Please design the foot of a removable deck post. Fitters take the post out whenever they open the pump ahead of it.

The post is 50 square tube with a 4 wall, welded upright on the foot. Datum is the post's axis. Below lies a 25 thick frame plate with two tapped M12 holes, 50 and 95 straight ahead of the axis. The frame plate ends 25 behind the axis, 145 ahead of it, 40 to one side and 55 to the other. A round tow bar of 50 is welded across its rear edge, with the bar's middle level with the plate's top, so that it rises 25 above it right behind the post. Standard M12 × 30 hexagon bolts are in stock.

The load is a man on the deck, 1 kN down. The post's head is bolted to the deck frame, so the foot need not hold the post upright by itself. It is handled often, wet and muddy. Twelve a year.

Everything here is flat, so the foot is one laser-cut S355 plate, 70 wide, 138 long and 8 thick.

Its rear edge lies 23 behind the axis, 2 short of the post's rear face, where the frame plate ends. It runs 115 ahead, which leaves 20 from the second hole's centre to the edge. The 35 each side of the axis stays within the frame plate and leaves 10 beside the tube for the weld.

Those 2 are for the tow bar: a rear edge flush with the post would touch it, and the holes give only 0.75. The tube overhangs the edge by 2, but it starts 8 up, where the round bar has fallen back 1.3, so it clears the bar too. A bead behind the tube has no room, so the tube is welded on its other three sides only. The bar's weld must not stand above the frame plate where the foot lies: the frame's designer is asked to leave it off the plate's top for 40 each side of the axis.

The holes are 13.5, with room for the welded post's scatter. The nearer bolt stands 25 from the tube's face; its head's corners reach 10.4, so about 15 remain for the weld and a socket. With 8 of plate, an M12 × 30 bolt has 22 of thread in the 25 frame plate and does not come out below.

Corners are rounded to 6, and tumbling breaks the edges for the fitters' hands.

The model, in FreeCAD:

```python
"""Post foot."""

import FreeCAD as App
import Part
from FreeCAD import Vector

CLEAR = {3: 3.4, 4: 4.5, 6: 6.6, 8: 9, 10: 11, 12: 13.5, 16: 17.5, 20: 22}  # clearance holes for screws
tube = 50
post_foot_w, post_foot_l, post_foot_t, post_foot_ys = 70, 138, 8, (50, 95)
bar_gap = 2  # from the rear edge to the tow bar, which touches the plane of the post's rear face

plate = Part.makeBox(post_foot_w, post_foot_l, post_foot_t, Vector(-post_foot_w / 2, bar_gap - tube / 2, 0))
plate = plate.makeFillet(6, [e for e in plate.Edges if e.BoundBox.ZLength > post_foot_t / 2])
for y in post_foot_ys:
    plate = plate.cut(Part.makeCylinder(CLEAR[12] / 2, post_foot_t + 2, Vector(0, y, -1)))

result = plate
Part.show(result)
```
